- Rear pivot of a robot's shoulder roll axis.
- It sits for good in an aluminium plate 6 mm thick with a 12.00 mm bore, and is put in from the plate's outer face.
- Beyond the plate's inner face, after a gap of 0.5 mm, comes a ball bearing with a 12 mm bore, 6 mm wide.
- That bearing must be free to slide along the pin, because the drive at the other end already locates the axis.
- The bearing is slipped on blind, during assembly.
- Radial load 1.2 kN at peak; the joint swings through 90 degrees.
- Make 60 a year.

Two fits on one short pin decide its shape: tight in the plate, loose in the bearing. It is turned from quenched and tempered 42CrMo4 bar and blackened.

The seat measures 12.04 mm, 0.04 over the plate's bore, and is pressed in up to a head 15 mm across and 1 mm thick. The head sets the depth without a gauge. Over the last 0.5 mm of the plate the pin tapers to an 11.98 mm journal, on which the bearing slides with 0.02 mm of play.

The journal ends 13 mm from the head, 0.5 mm past the bearing, so the inner ring is carried over its whole width. A 0.4 mm chamfer at the tip leads the bearing on.

Strength isn't critical. 1.2 kN acts 3.5 mm from the plate, which gives 4.2 N m and about 25 MPa of bending.

The model, in CadQuery:

```python
"""Shoulder pin. Pressed into the cheek up to its head; the bearing floats on its end."""

import cadquery as cq

LEAD_IN = 0.4
SLIP = 0.02
TIGHT = 0.02
BEARINGS = {"6801": (12, 21, 5), "F6901": (12, 24, 6), "6902": (15, 28, 7), "6002": (15, 32, 9), "3806": (30, 42, 10)}
PLATE = 6

d, _, width = BEARINGS["F6901"]
seat, journal, tip = d / 2 + TIGHT, (d - SLIP) / 2, PLATE + width + 1

result = (
    cq.Workplane("XZ")
    .polyline([
        (0, -1), (seat + 1.5, -1), (seat + 1.5, 0), (seat, 0), (seat, PLATE - 0.5), (journal, PLATE),
        (journal, tip - LEAD_IN), (journal - LEAD_IN, tip), (0, tip),
    ])
    .close()
    .revolve(360, (0, 0, 0), (0, 1, 0))
)
```
